Please design the piece that grips a turning glass tube inside its steel drive hub. A hand nut squeezes it; when the nut is loosened it must let go, without tools, and come out with the tube.

Positions run along the axis from the hub's front face, positive toward the nut:
- Hub: a taper 25 mm wide at 0, narrowing to 20.2 mm at -9.6.
- Nut, when tight: a cone 26 mm wide at +4, narrowing to 22 mm at +8.
- Tube: 20 mm ground outside, with a groove 0.4 mm deep centred at +3. The groove is 3 mm wide at its mouth and 1 mm at its floor.

The motor's torque of up to 500 N mm passes through the grip, which is 50 N at the tube's surface. Under vacuum, air pushes the tube toward the hub with 0.1 x π x 10² = 31 N. Solvent vapour is present. Quantity: 3,000 a year.

A grip on glass should be soft, even all round and easy to release. This is a slit ring, 14 mm long, with a taper at each end. The nut drives it into the hub, and both tapers close it onto the tube. The air's 31 N pushes it further into the hub's taper, so vacuum can't loosen it.

Acetal is kind to glass and slippery. Its friction of about 0.2 is less than the tapers' slopes of 0.25 and 0.5, so the ring doesn't stay wedged.

The bore clears the tube by 0.2 mm at most, and closing that takes π x 0.2 = 0.6 mm of slit. The slit is 2 mm wide, narrowing to 1.5 mm with draft. It also lets the ring spring open over the tube until an inner bead drops into the groove. The bead fixes its place and keeps it on the tube.

It is injection moulded and parted at the bead, from where the tapers and the bore draw both ways.

CAD program (build123d, mm):

```python
"""Clamping sleeve. Z runs along the axis toward the nut, and the hub's front face lies at Z = 42."""

from build123d import *

CUT = Mode.SUBTRACT
CONE_S = 83
CONE_L = 32
CONE_D = 29.2
CONE = [(CONE_D / 2, CONE_S), (CONE_D / 2 - CONE_L / 20, CONE_S + CONE_L)]
SHANK = [(10, -72), (10, 43.5)]  # the tube's ground length, up to its groove
TUBE_OUT = [(9.2, -75), *SHANK, (9.6, 44.5), (9.6, 45.5), (10, 46.5), (10, 70, 4), (CONE_D / 2, 79, 3), *CONE]


def outline(points):
    """A face through (x, y); (x, y, R) rounds that corner; (x, y, xm, ym) is reached by an arc through (xm, ym)."""
    edges = [Edge.make_three_point_arc(a[:2], b[2:4], b[:2]) if len(b) > 3 else Edge.make_line(a[:2], b[:2]) for a, b in zip(points, points[1:] + points[:1])]
    face = Face(Wire(edges))
    for p in points:
        if len(p) % 2:
            face = face.fillet_2d(p[-1], [face.vertices().sort_by_distance((*p[:2], 0))[0]])
    return face if face.normal_at().Z > 0 else -face


def oblong(x0, x1, y0, y1, *radius):
    return [(x0, y0, *radius), (x1, y0, *radius), (x1, y1, *radius), (x0, y1, *radius)]


def inset(points, by):
    return Face(outline(points).outer_wire().offset_2d(-by, Kind.INTERSECTION)) if by else outline(points)


def prism(points, z0, z1, draft=0, mode=Mode.ADD, plane=Plane.XY, less=0):
    """An extrusion that narrows from z0 to z1 by its draft."""
    face, way = plane.offset(z0) * inset(points, less), plane.z_dir * (z1 - z0)
    face = face if face.normal_at().dot(way) > 0 else -face
    add(Solid.extrude_taper(face, way, draft) if draft else Solid.extrude(face, way), mode=mode)


def revolved(profile, mode=Mode.ADD):
    add(Solid.revolve(Plane.XZ * outline(profile), 360, Axis.Z), mode=mode)


with BuildPart() as sleeve:
    revolved([(10.1, 36), (11.04, 36), (13.04, 44), (13.04, 46), (11.04, 50), (10.05, 50), *TUBE_OUT[5:1:-1]])  # wedged between hub and nut
    prism(oblong(-15, 0, -1, 1), 36, 50, 1, CUT)

result = sleeve.part
```
